- Upper half of the grip that holds two folding propeller blades on a drone's rotor.
- Datum: the rotor axis, x along the spread blades.
- Below it: the propeller hub's centre block, 22 mm along x and 30 mm wide, through which four M4 screws pass at (±7.2, ±9.6).
- Blade pivots: M5 bolts at x ±25, each in a 10 mm bush that stands against this part, with a lock nut above. The blade roots are 27 mm round and turn 90° each way under 24 mm washers.
- Each blade pulls outward with 2 kN at 3,900 rpm, shared about equally with the hub below.
- Open to rain and spray. 600 a year.

The two blades pull in opposite directions, so this piece is mainly a strap in tension with 1 kN. A flat plate does that. I laser cut it from 2.5 mm 6061, then tumble it.

The weakest section lies across a pair of M4 holes: 1,000 / ((30 − 2 × 4.5) × 2.5) = 19 MPa. At a pivot the bolt presses on the hole's edge with 1,000 / (5 × 2.5) = 80 MPa. Both are modest for a load that comes and goes with every flight.

The outline is a slot shape, 80 by 30 mm. Its round ends are centred on the pivots and cover washers and blade roots at every blade angle, with no corner standing out. The pivot holes are 5.3 mm, closer on their bolts than the 4.5 mm holes are on the M4 screws, because they carry the pull.

The part in build123d (millimetres):

```python
"""Hub plate."""

import math
from build123d import *

CLEARANCE = {3: 3.4, 4: 4.5, 5: 5.5, 6: 6.6}
HUB_PCD = 24
HUB_SCREW_ANGLE = 53
PIVOT_X = 25
HUB_WIDTH = 30
HUB_PLATE_T = 2.5


def polar(radius, angle):
    return radius * math.cos(math.radians(angle)), radius * math.sin(math.radians(angle))


HUB_HOLES = [polar(HUB_PCD / 2, a) for a in (HUB_SCREW_ANGLE, 180 - HUB_SCREW_ANGLE, 180 + HUB_SCREW_ANGLE, -HUB_SCREW_ANGLE)]

with BuildPart() as plate:
    with BuildSketch():
        SlotCenterToCenter(2 * PIVOT_X, HUB_WIDTH)
        with Locations(*HUB_HOLES):
            Circle(CLEARANCE[4] / 2, mode=Mode.SUBTRACT)
        with Locations((-PIVOT_X, 0), (PIVOT_X, 0)):
            Circle(5.3 / 2, mode=Mode.SUBTRACT)
    extrude(amount=HUB_PLATE_T)

result = plate.part
```
